Design the rigid cage that holds a filter cloth over a pool cleaner's inlet. Water, 0.84 l/s or more, enters at the bottom and leaves outward through the cloth; 0.2 kg of wet debris stays inside.

Heights are from the floor plate it stands on, radii from its axis. Two curved seats, radius 40.5 mm, 7 mm high and 64° long, face each other. Each has a ramped barb 20 mm wide at 4 mm height, reaching radius 41.25 mm. The plate has openings under the barbs, out to radius 43 mm, which must be covered.

The cloth is a 0.3 mm polyester cup: radius 40.6 mm at 10 mm height, 31.3 mm at its flat roof at 63 mm. It must never come loose. Around the cage there is room to radius 46.6 mm at the foot, narrowing to 40 mm at the top, and a rib hangs at 65.5 mm. Owners pull it off by hand, in chlorinated water. 60,000 a year.

The cloth must never come loose, so the cage is moulded over it in PP, with no frame or glue. The cup sits on the core, and pads in the cavity shut on it at the windows.

Twelve windows run from 14 mm height up the wall and over the shoulder to radius 25 mm. The 4 mm of cloth below them is held all round. Bars are 3.5 mm wide at the windows' foot and, for draft, 2.5 mm at the top. The wall alone leaves about 90 cm² open, so 0.84 l/s passes at 0.09 m/s and presses debris on only gently.

The foot's bore has radius 40.7 mm, 0.2 mm clear of the seats. A groove 0.7 mm deep takes the barbs, which overlap the bore by 0.55 mm. The groove's flanks are ramps, so the foot strips off its core and pulls off the barbs by hand.

A flange of radius 46 mm covers the plate's openings. The top is at 65 mm, and the rib keeps a clogged basket from lifting off.

CAD program (FreeCAD, mm):

```python
"""Basket."""

import math

import FreeCAD as App
import Part
from FreeCAD import Vector

DRAFT = 1
PLAY = 0.2
SNAP_W = 3  # a snap's bead
BASKET_SEAT_R = 40.5
BASKET_SNAP = 4
BASKET_BEAD = 0.7
BASKET_H, BASKET_TOP_R, BASKET_WALL, BASKET_FLANGE_R, BASKET_FOOT_H = 65, 33, 2, 46, 10
BASKET_BARS, BASKET_BAR_W, BASKET_ROOF_R = 12, 3.5, 25
MESH_LAP = 4
BASKET_BORE_R = BASKET_SEAT_R + PLAY


def section(points):
    """A face in the XZ plane through the corners given; a third number rounds that corner."""
    corners = [Vector(p[0], 0, p[1]) for p in points]
    ends, arcs = [], []
    for i, (p, corner) in enumerate(zip(points, corners)):
        if len(p) > 2:
            radius = p[2]
            back = (corners[i - 1] - corner).normalize()
            ahead = (corners[(i + 1) % len(corners)] - corner).normalize()
            half = back.getAngle(ahead) / 2
            inward = (back + ahead).normalize()
            start = corner + back * (radius / math.tan(half))
            end = corner + ahead * (radius / math.tan(half))
            middle = corner + inward * (radius / math.sin(half) - radius)
            ends.append((start, end))
            arcs.append(Part.Arc(start, middle, end).toShape())
        else:
            ends.append((corner, corner))
            arcs.append(None)
    edges = []
    for i, arc in enumerate(arcs):
        edges.append(Part.LineSegment(ends[i - 1][1], ends[i][0]).toShape())
        if arc:
            edges.append(arc)
    return Part.Face(Part.Wire(edges))


def turned(profile):
    """The solid that a profile sweeps about z."""
    return profile.revolve(Vector(0, 0, 0), Vector(0, 0, 1), 360)


def bead(r, z, height, width=SNAP_W):
    """The corners of a snap bead or its groove on a round wall, in rising order. Both flanks are ramps, so that it strips off its core and lets go by hand."""
    return [(r, z - width / 2), (r + height, z - width / 10), (r + height, z + width / 10), (r, z + width / 2)]


def basket_cone(depth):
    """The corners of the basket's inside above its foot, a depth inside the mesh."""
    roof = BASKET_H - BASKET_WALL - depth
    return [(BASKET_BORE_R - 0.1 - depth, BASKET_FOOT_H), (BASKET_TOP_R - BASKET_WALL + 0.3 - depth, roof, 2.5 - depth), (0, roof)]


def basket_room():
    bore = BASKET_BORE_R
    return turned(section([(0, 0), (bore + 0.8, 0), (bore + 0.05, 1.2), *bead(bore, BASKET_SNAP, BASKET_BEAD), *basket_cone(0)]))


def window_outline(z, grow):
    """The outline of the window on +x at height z, grown by an amount on every side."""
    half, slope = math.pi / BASKET_BARS, math.tan(math.pi / BASKET_BARS)
    inner, outer = [(x, x * slope - (BASKET_BAR_W / 2 - grow) / math.cos(half)) for x in (BASKET_ROOF_R - grow, BASKET_FLANGE_R + grow)]
    corners = [(inner[0], -inner[1]), (outer[0], -outer[1]), outer, inner]
    return Part.makePolygon([Vector(x, y, z) for x, y in corners + corners[:1]])


def make_basket():
    foot_r = BASKET_BORE_R + BASKET_BEAD + BASKET_WALL
    basket = turned(section([(0, 0), (BASKET_FLANGE_R, 0), (BASKET_FLANGE_R - 0.05, BASKET_WALL), (foot_r + 0.3, BASKET_WALL, 0.8), (foot_r, BASKET_FOOT_H), (BASKET_TOP_R, BASKET_H, 4), (0, BASKET_H)]))
    basket = basket.cut(basket_room())
    # windows, up the wall and over the shoulder
    bottom, height = BASKET_FOOT_H + MESH_LAP, BASKET_H - BASKET_FOOT_H
    grow = height * math.tan(math.radians(0.55 * DRAFT))
    window = Part.makeLoft([window_outline(bottom, 0), window_outline(bottom + height, grow)], True, True)
    windows = [window.rotated(Vector(0, 0, 0), Vector(0, 0, 1), i * 360 / BASKET_BARS) for i in range(BASKET_BARS)]
    return basket.cut(windows)


result = make_basket()
Part.show(result)
```
